Beside the service door of an enclosed wafer store stands an upright that carries the door's guard lock and the edge of a wall panel. It fits between a bottom rail at 400 mm and a top rail at 2670 mm above the floor, in a wall 30 mm thick, and the lock sits on its inner face with two M4 screws on the centre line at 1230 and 1290 mm. Panels use the frame's common pattern of M4 screws, 21 mm behind the outer face: at 510, 920, 1170, 1580, 1830, 2240 and 2645 mm on the door's side, and at 715, 1375, 2035 and 2405 mm on the other. Someone may pull outward on the locked door with 500 N; the room is a cleanroom, and 30 posts are built a year.

Pulling on a locked door bends this post between its two rails, and that load sizes it. Square S235 tube, 30 × 30 × 2 mm, fills the wall's thickness and gives flat faces for panels and lock. It is sawn to 2270 mm, drilled, tapped, and welded into the wall.

The lock lies 860 mm above the lower end. With free ends, 500 × 860 × 1410 / 2270 = 267 N·m. On the section at a lock screw, about 1740 mm³, that is 153 MPa. S235 yields at 235 MPa, and the welded ends help further.

The lock's two M4 threads are in the inner wall, so nothing shows outside. A 2 mm wall gives them 2.9 pitches, and the panel screws the same.

Both sides get the full panel pattern, although the door leaves some of its holes unused. The frame's panel posts then share one drilling pattern. Powder coat follows welding.

CAD program (OpenSCAD, mm):

```openscad
// Access lock post.

$fn = 96;

EPS = 0.01;
HEIGHT = 2900;
FLOOR_GAP = 60;
CORNER = 50;
BAR = 30;
BAR_TUBE = [BAR, BAR, 2];
SKIRT = [FLOOR_GAP + CORNER, 340];
FASCIA = [2730, HEIGHT - CORNER];
WALL = [SKIRT[1] + BAR, FASCIA[0] - BAR];
FIELD = [WALL[0] + BAR, WALL[1] - BAR];
ROW_PITCH = 660;
ROWS = [for (k = [0:3]) [FIELD[0] + k * ROW_PITCH, min(FIELD[0] + (k + 1) * ROW_PITCH - BAR, FIELD[1])]];

function size(span) = span[1] - span[0];

function middle(span) = (span[0] + span[1]) / 2;

PANEL_SCREW_Y = 21;
PANEL_SCREW_INSET = 110;
LOW_PANEL_INSET = 25;

// The heights of a tray's screws on its left and on its right edge. No two share an axis, so that it can't swivel.
function staggered(zs) =
    size(zs) < size(ROWS[0])
        ? [[zs[1] - LOW_PANEL_INSET], [zs[0] + LOW_PANEL_INSET]]
        : [[zs[0] + PANEL_SCREW_INSET, zs[1] - PANEL_SCREW_INSET], [middle(zs)]];

PANEL_SCREWS = [for (edge = [0, 1]) [for (row = ROWS) for (z = staggered(row)[edge]) z]];
INTERLOCK_SCREWS = [1230, 1290];

// A cutter along +z that opens both faces of a wall.
module drill(diameter, depth) {
    translate([0, 0, -EPS])
        cylinder(d = diameter, h = depth + 2 * EPS);
}

module tube(width, depth, wall, length) {
    difference() {
        linear_extrude(length)
            offset(r = wall)
                square([width - 2 * wall, depth - 2 * wall], center = true);
        translate([0, 0, -EPS])
            linear_extrude(length + 2 * EPS)
                square([width - 2 * wall, depth - 2 * wall], center = true);
    }
}

// A tube along z with its outer face at y = 0.
module upright(section, zs) {
    translate([0, section[1] / 2, zs[0]])
        tube(section[0], section[1], section[2], size(zs));
}

// heights: of the screws in the tube's +x wall, and in its -x wall.
module panel_holes(section, heights, y = PANEL_SCREW_Y) {
    for (side = [1, -1])
        for (z = heights[side < 0 ? 1 : 0])
            translate([side * section[0] / 2, y, z])
                rotate([0, -side * 90, 0])
                    drill(4, section[2]);
}

module back_holes(thread, xs, zs) {
    for (x = xs, z = zs)
        translate([x, BAR, z])
            rotate([90, 0, 0])
                drill(thread, BAR_TUBE[2]);
}

difference() {
    upright(BAR_TUBE, FIELD);
    panel_holes(BAR_TUBE, PANEL_SCREWS);
    back_holes(4, [0], INTERLOCK_SCREWS);
}
```
